On a drum pedal's spring crank, a loose hanger must stay in line with the spring while the crank swings. Two identical pieces, meeting face to face on the crank's pin, carry the hanger between them. Design that piece. Datum: the meeting face, on the pin's axis.

- Pin: 5.9 mm diameter, steel. The crank's face and the pin's 9.5 mm head lie 6.5 mm either side of the datum.
- Hanger: 2.2 mm round wire, bent over the pin to a centre-line radius of 5.9 mm in the datum plane. It is closed below, so it cannot be passed over a finished rim.
- The hanger must not slip off sideways.
- Free radius round the pin: 12 mm.
- Pull: up to 100 N, shared by both pieces.
- It turns up to 110 degrees on the pin, quietly, with rare oiling.
- 60,000 pieces a year, two per pedal.

Acetal runs quietly on a steel pin with little oil, and moulding gives the groove's flank without turning. Because the piece is only half the groove, it leaves a plain two-part mould, and the pair closes round the hanger.

The bore is 6.1 mm on the 5.9 mm pin. Each piece is 6.2 mm long, so the pair has 0.6 mm of play between crank and head. The pressure is 100 / (5.9 × 12.4) = 1.4 MPa.

The groove's floor is 9.5 mm across, just inside the wire's 9.6 mm. Its flank opens from 0.8 mm off the meeting face at the floor to 1.9 mm at the rim, so the wire centres itself. The rim is 15.5 mm across and stands 0.75 mm above the wire, which keeps it in.

Behind the rim the body steps down to a hub about 10.4 mm across. That keeps the walls near 2 mm and the rubbing end small.

CAD program (CadQuery, mm):

```python
"""Roller half."""

import cadquery as cq

ROLLER_D = 15.5
ROLLER_L = 6.2
GROOVE_D = 9.5
profile = [
    (3.05, 0),
    (GROOVE_D / 2, 0),
    (GROOVE_D / 2, 0.8),
    (GROOVE_D / 2 + 0.6, 1.3),
    (ROLLER_D / 2, 1.9),
    (ROLLER_D / 2, 3.4),
    (ROLLER_D / 2 - 0.8, 4.2),
    (6.1, 4.3),
    (5.7, 4.5),
    (5.4, 4.9),
    (5.2, ROLLER_L),
    (3.05, ROLLER_L),
]

result = (
    cq.Workplane("XZ")
    .polyline(profile)
    .close()
    .revolve(360, (0, 0, 0), (0, 1, 0))
)
```
